Where the lead leaves a waterproof micro servo, a flexible piece must seal it and keep it from bending sharply at the housing. The lead is a flat ribbon of three 1.3 mm cores at 1.3 mm pitch, joined by a 0.4 mm web. It passes square through a window of 2.6 x 5.0 mm with 0.8 mm corner radii, in a plastic floor 1.0 mm thick. Inside, a circuit board lies 1.15 mm above the floor, and potting will be poured round the piece; outside it may stand out by 3.5 mm. It meets water, mud and grease, goes in from outside, and 30,000 are used a year.

Nitrile rubber resists the grease and is soft enough to be pushed through the window. The boot is pressed in a split mould, with a slide for the ribbon's passage.

A flange of 3.7 x 6.1 mm snaps through and holds behind the floor, while a larger collar of 4.0 x 6.4 mm stays outside. The groove between them is 0.88 mm wide for a floor of 1.0 mm, and the neck is 0.12 mm oversize on each side, so every contact is under squeeze. The flange is 0.9 mm thick, which keeps it below the board.

The passage follows the ribbon's outline with 1.1 mm bores for 1.3 mm cores, so the rubber also reaches into the grooves between them. Outside, the nose tapers to 2.2 x 4.7 mm and ends 2.8 mm below the housing. It grows more flexible toward its tip and spreads the bend.

The part in CadQuery (millimetres):

```python
"""Cable boot. z = 0 is the floor's outside face, and z runs into the housing."""

import cadquery as cq

EDGE_R = 0.3
BOOT_BASE = (4.0, 6.4)
BOOT_ROOT = (3.4, 5.8)
BOOT_TIP = (2.2, 4.7)
BOOT_STEP, BOOT_END, BOOT_EDGE_R = -1.0, -2.8, 0.2
CORE_D, CORE_PITCH, RIBBON_WEB = 1.3, 1.3, 0.4
FLOOR, WINDOW, WINDOW_R = 1.0, (2.6, 5.0), 0.8
BOOT_FLANGE, BOOT_FLANGE_T, BOOT_SQUEEZE = (3.7, 6.1), 0.9, 0.12
CORE_SQUEEZE = 0.2
BOARD_Z = 2.15


def level(z):
    return cq.Workplane("XY", origin=(0, 0, z))


def rounded_rect(width, height, radius):
    return cq.Sketch().rect(width, height).vertices().fillet(radius)


def boot_skin():
    base = (
        level(BOOT_STEP)
        .placeSketch(rounded_rect(*BOOT_BASE, EDGE_R))
        .extrude(BOOT_SQUEEZE / 2 - BOOT_STEP)
        .faces("<Z")
        .edges()
        .fillet(BOOT_EDGE_R)
    )
    tail = (
        level(BOOT_END)
        .placeSketch(
            rounded_rect(*BOOT_TIP, EDGE_R),
            rounded_rect(*BOOT_ROOT, EDGE_R).moved(cq.Location((0, 0, BOOT_STEP - BOOT_END))),
        )
        .loft()
    )
    boot = base.union(tail).faces("<Z").edges().fillet(BOOT_EDGE_R)
    # Neck and inner flange, tight in the cover's window
    neck = (
        level(0)
        .placeSketch(rounded_rect(*(size + 2 * BOOT_SQUEEZE for size in WINDOW), WINDOW_R + BOOT_SQUEEZE))
        .extrude(FLOOR)
    )
    flange = (
        level(FLOOR - BOOT_SQUEEZE / 2)
        .placeSketch(rounded_rect(*BOOT_FLANGE, 1.4))
        .extrude(BOOT_FLANGE_T)
    )
    return boot.union(neck).union(flange)


def ribbon(z, length, squeeze=CORE_SQUEEZE):
    """The lead's three cores and their web. The boot's passage is smaller all round, and reaches into the grooves."""
    cores = level(z).rarray(1, CORE_PITCH, 1, 3).circle((CORE_D - squeeze) / 2).extrude(length)
    web = level(z).rect(RIBBON_WEB - squeeze / 2, 2 * CORE_PITCH).extrude(length)
    return cores.union(web)


result = boot_skin().cut(ribbon(BOOT_END, BOARD_Z - BOOT_END))
```
